A robot's cast base has a hatch that is closed by a connector plate. Something has to seal the joint.

1. The hatch is 160 mm wide and 90 mm high, with R6 corners, in a milled face. Its middle is the datum.
2. The plate is flat steel, 3 mm thick, 180 x 124 mm, with R6 corners.
3. Six M6 screws hold it, at x = −75, 0 and 75 and y = ±53.
4. Connectors and cables fill the hatch, so nothing may narrow it.
5. Fine dust and light splashes come from outside; traces of gear grease may come from inside.
6. The plate comes off now and then for service.

Yearly need: 300.

A flat gasket covers the whole joint. A cord would need a groove in the casting; this one is lined up by the screws as the plate goes on.

It is die cut from NBR sheet, which stands grease. The outline follows the plate, 180 x 124 mm, and the opening follows the hatch, 160 x 90, so the connectors keep all their room. That leaves a rim 10 mm wide at the sides and 17 mm above and below, where the screws pass. Their holes are 6.6 mm, with 4.7 mm of rubber left toward the opening.

The sheet is 2 mm thick. Squeezed to 1.6 mm, it gives 20%, enough to follow a thin plate that bows a little between its screws.

CAD program (OpenSCAD, mm):

```openscad
// Panel gasket. The hatch's middle lies at x = -54, y = 0.

$fn = 96;

CLEAR_M6 = 6.6;
PANEL_H = 124;
PANEL_X = -54;
PANEL_W = 180;
HATCH_H = 90;
HATCH_R = 6;
HATCH_RIM = 10;
GASKET_T = 2;
PANEL_SCREWS = [for (x = [-75, 0, 75], y = [-53, 53]) [PANEL_X + x, y]];

module rounded_rectangle(width, height, r) {
    offset(r = r)
        square([width - 2 * r, height - 2 * r], center = true);
}

linear_extrude(height = GASKET_T)
    difference() {
        translate([PANEL_X, 0])
            rounded_rectangle(PANEL_W, PANEL_H, HATCH_R);
        for (spot = PANEL_SCREWS)
            translate(spot)
                circle(d = CLEAR_M6);
        translate([PANEL_X, 0])
            rounded_rectangle(PANEL_W - 2 * HATCH_RIM, HATCH_H, HATCH_R);
    }
```
